On a toy figure's chest this piece fills a 10.1 mm gap between a frame behind it and an upright beam in front, and in other builds from the same kit it rolls on its edge as a hard wheel. Measured from its centre, pegs from the frame enter 20 mm to the left and right, pegs to the beam 20 mm above and below, and a wheel's pin goes through the middle; all pegs are 7.06 mm across, with collars 7.7 mm wide that reach 1.3 mm into each piece. A crank that turns below it limits it to 35 mm from the centre, a child presses pegs into its front with about 40 N, and 20,000 are needed a year.

Rolling makes it round, and the crank sets the limit: 31 mm radius leaves about 4 mm. It is 9.9 mm thick, to fill the gap with a little play.

A solid disc of that thickness would be heavy and would sink badly. I mould it in ABS with a 1.5 mm web at mid-thickness, a full-width rim and five round bosses. The rim stiffens the web when pegs are pressed in at the top and bottom while the disc is held at its sides.

The rim is 3 mm thick at the middle and thins to about 1.4 mm at its edges. Its outside is crowned by 1.4 mm, so it rolls on a narrow line and steers easily, and the mould can part round the crown.

Each boss is 10.1 mm across, with a 7.0 mm waist and a 7.8 mm mouth at both ends. The four outer holes are alike, so it can be fitted in any quarter turn and either way round.

CAD program (CadQuery, mm):

```python
"""Chest disc. The kit's hard racing tyre: a round-edged rim on a web with five holes."""

import math
import cadquery as cq

PITCH = 10
GAP = 0.1  # between neighbours on the grid
BEAM = PITCH - GAP
ROUND_DRAFT = 0.9
LEAN = math.tan(math.radians(ROUND_DRAFT))
BORE = 7
MOUTH, MOUTH_DEPTH, WAIST_DEPTH = 7.8, 1.5, 3.5
SKIN = 1.5
CHEST_DISC_R = 31
CHEST_DISC_HOLES = [(0, 0), (20, 0), (-20, 0), (0, 20), (0, -20)]


def turned(*profile):
    """A body of revolution about z through the points (radius, z)."""
    return cq.Workplane("XZ").polyline(profile).close().revolve(360, (0, 0, 0), (0, 1, 0))


def spindle(d, low, widest, high):
    """A round boss that is drafted both ways from its widest line."""
    return turned((0, low), (d / 2 - (widest - low) * LEAN, low), (d / 2, widest), (d / 2 - (high - widest) * LEAN, high), (0, high))


def on_taper(d, depth):
    """The point (radius, depth) on the taper that holes and pegs share; d is reached where a hole's straight waist begins."""
    return d / 2 + (WAIST_DEPTH - depth) * LEAN, depth


def hole_flank(depth):
    return [(0, -GAP), (MOUTH / 2 + 0.03, -GAP), (MOUTH / 2 - 0.02, MOUTH_DEPTH), on_taper(BORE, MOUTH_DEPTH), on_taper(BORE, depth)]


def stepped_hole(height=BEAM):
    """The system's hole, about its middle: a bore with a wider mouth at each face."""
    half = [(r, depth - height / 2) for r, depth in hole_flank(min(WAIST_DEPTH, height / 2 - 0.5))]
    return turned(*half, *[(r, -z) for r, z in half[::-1]])


inside = CHEST_DISC_R - 2 * SKIN
disc = (
    cq.Workplane("XZ")
    .moveTo(CHEST_DISC_R - 1.4, -BEAM / 2)
    .threePointArc((CHEST_DISC_R, 0), (CHEST_DISC_R - 1.4, BEAM / 2))
    .lineTo(inside + 0.2, BEAM / 2)
    .lineTo(inside, SKIN / 2)
    .lineTo(0, SKIN / 2)
    .lineTo(0, -SKIN / 2)
    .lineTo(inside, -SKIN / 2)
    .lineTo(inside + 0.2, -BEAM / 2)
    .close()
    .revolve(360, (0, 0, 0), (0, 1, 0))
)

boss = spindle(PITCH + GAP, -BEAM / 2, 0, BEAM / 2)
hole = stepped_hole()
for x, y in CHEST_DISC_HOLES:
    disc = disc.union(boss.translate((x, y, 0)))
for x, y in CHEST_DISC_HOLES:
    disc = disc.cut(hole.translate((x, y, 0)))

result = disc
```
